Every robot must carry its type, serial number, payload, mass and supply data where a fitter can read them with the machine installed.

The place is the left side of the base's connector box. That face is flat, upright and painted, with at least 42 mm of width and 85 mm of height free. Its centre is 111 mm behind the base axis and 76 mm above the bench. Nothing else mates with the part, and it carries no load. It will be wiped with a cloth and mild cleaner for the life of the machine, in a dry hall. The paint must not be drilled, because wiring lies behind the wall. 1,200 a year.

With no drilling allowed, the plate is glued, so it can be thin and needs no holes.

I choose 0.6 mm aluminium 5052. It lies flat on the painted wall and does not rust when wiped. Black anodising gives a hard, dark ground for light lettering.

The size is 28 × 70 mm, upright like the face it sits on. That leaves at least 7 mm free on every side within the given room, so its place need not be exact. The corners have a 2 mm radius, so that none catches the cleaning cloth and starts to lift.

The outline is laser cut from sheet. A blanking tool would save little on so small a piece at 1,200 a year.

The part in FreeCAD (millimetres):

```python
"""Rating plate."""

import FreeCAD as App
import Part
from FreeCAD import Vector

thick = 0.6
u0, u1, v0, v1, r = -14, 14, -35, 35, 2

plate = Part.makeBox(u1 - u0, v1 - v0, thick, Vector(u0, v0, 0))

# The corners of a rounded rectangle
corners = [e for e in plate.Edges if e.BoundBox.ZLength > thick / 2]
result = plate.makeFillet(r, corners)

Part.show(result)
```
